Behind a robot's elbow is a round chamber with cable plugs, shut by a flat 3 mm aluminium cover. The joint between them needs a seal that survives repeated opening.

- Datum: the centre of the cover's milled seat.
- A round rebate, 113 mm across and 1 mm deep, is milled into the seat.
- The chamber's cast opening is 104 mm across, but its centre lies 1 mm below the datum.
- Six M4 screws on a 120 mm circle draw the cover down onto metal.
- The chamber must keep out dust and splashes to IP54 while the arm moves.
- 400 gaskets a year.

The opening sits 1 mm off centre, and the ring must still seal at its lowest edge. It measures 112.6 mm outside and 104 inside, so its band is 4.3 mm wide. Where the opening runs lowest, 1 mm of the band overhangs the edge and 3.3 mm still lies on the seat.

The outside is 0.4 mm smaller than the rebate, so the ring drops in without buckling and the rebate keeps it centred while the cover goes on. All six screws pass outside it.

Closed-cell foam, 1.5 mm thick, is pressed to 1 mm when the cover meets the metal. It recovers when the cover comes off, and can be used again. The ring is laser cut whole from sheet, as a strip bent round would leave a butt joint in the seal.

The model, in CadQuery:

```python
"""Rear gasket. The origin is the centre of the rebate's floor, 1 mm deeper than the datum; Z points to the cover."""

import cadquery as cq

FOAM_T = 1.5
GASKET_WIDE = 4.5
CHAMBER_BORE = 104

d = CHAMBER_BORE + 2 * GASKET_WIDE - 0.4

result = cq.Workplane("XY").circle(d / 2).circle(CHAMBER_BORE / 2).extrude(FOAM_T)
```
